In a 16 mm air cylinder this piston drives a gripper both ways at up to 0.7 MPa, with a 5.2 mm stroke. Take its rear face as zero: there it stops against a cover's ring-shaped nose, 7.5 to 10 mm across, with a recess 3.4 mm deep inside it. At 8.4 mm it clamps a 1.8 mm cap against the rod's shoulder. The rod's tail passes the cap: a 4.97 mm pilot reaches 1.1 mm into the piston, and an M4 thread reaches 8.2 mm. The piston also carries a 16 x 12 x 1.6 mm seal and a ring magnet of 14 x 9 x 3 mm behind the cap. Once in the bore, the group must be turned from the rear to line up the rod. Yearly need: 1,500.

The rod's tail nearly fills the 8.4 mm between the two faces, so with room for the tap a plain piston would be drilled through. A 6 mm crown, 3 mm long, stands out behind instead and fits the cover's recess. It leaves 1 mm of metal beyond the hole, and no air can leak along the thread.

6061-T6 keeps the moving mass low. Pilot hole and thread are cut in one chucking so that they share an axis; the finished piece is anodised.

The 8.9 mm hub is 3.2 mm long for a 3 mm magnet. Clamping force therefore goes through aluminium, not through the magnet. The seal's groove is 12 mm across and 2 mm wide, between lands of 1.6 mm.

Two 1.8 mm holes in the rear face take a pin spanner. They straddle the cover's nose, so they also let air past it when the piston starts from rest.

CAD program (FreeCAD, mm):

```python
"""Piston. z = 0 is the face that meets the cover."""

from math import radians, tan
import FreeCAD as App
import Part
from FreeCAD import Vector

TAP_DRILL = {1.6: 1.25, 2.5: 2.05, 3: 2.5, 4: 3.3, 5: 4.2}  # ISO metric coarse
EDGE = 0.3
PISTON_D, PISTON_T, PISTON_GROOVE_D, PISTON_GROOVE_W = 15.85, 5.2, 12, 2  # groove of a 16 x 12 pneumatic seal
HUB_D, HUB_L, PILOT_HOLE_D, PILOT_HOLE_L = 8.9, 3.2, 5, 1.5
CROWN_D, CROWN_L, PISTON_THREAD, PISTON_DEPTH = 6, 3, 9.3, 10.4  # the crown closes the rod's thread against the air
SPANNER_D, SPANNER_X, SPANNER_DEPTH = 1.8, 4.3, 1.4  # holes for a pin spanner, which also let air past the cover's nose
ROD_M = 4
SIDES = (1, -1)


def turned(*profile):
    """A solid of revolution about Z through (radius, z) points."""
    points = [Vector(x, 0, z) for x, z in profile]
    section = Part.Face(Part.makePolygon(points + points[:1]))
    return section.revolve(Vector(0, 0, 0), Vector(0, 0, 1), 360)


def hole(d, depth, point=118):
    """A drilled hole up from z = 0."""
    return turned((0, 0), (d / 2, 0), (d / 2, depth), (0, depth + d / 2 / tan(radians(point / 2))))


def tapped(size, length, depth):
    """A flat-bottomed tapped hole down from z = 0."""
    drill = TAP_DRILL[size]
    return turned((0, -depth), (drill / 2, -depth), (drill / 2, -length), (size / 2, -length), (size / 2, 0), (0, 0))


r, groove, hub, pilot, crown = PISTON_D / 2, PISTON_GROOVE_D / 2, HUB_D / 2, PILOT_HOLE_D / 2, CROWN_D / 2
land, end = (PISTON_T - PISTON_GROOVE_W) / 2, PISTON_T + HUB_L
piston = turned((0, -CROWN_L), (crown - EDGE, -CROWN_L), (crown, EDGE - CROWN_L), (crown, 0), (r - EDGE, 0), (r, EDGE),
                (r, land), (groove, land), (groove, PISTON_T - land), (r, PISTON_T - land),
                (r, PISTON_T - EDGE), (r - EDGE, PISTON_T), (hub, PISTON_T), (hub, end - EDGE), (hub - EDGE, end),
                (pilot + EDGE, end), (pilot, end - EDGE), (pilot, end - PILOT_HOLE_L), (0, end - PILOT_HOLE_L))
piston = piston.cut(tapped(ROD_M, PISTON_THREAD, PISTON_DEPTH).translated(Vector(0, 0, end)))
for i in SIDES:
    piston = piston.cut(hole(SPANNER_D, SPANNER_DEPTH).translated(Vector(i * SPANNER_X, 0, 0)))

result = piston
Part.show(result)
```
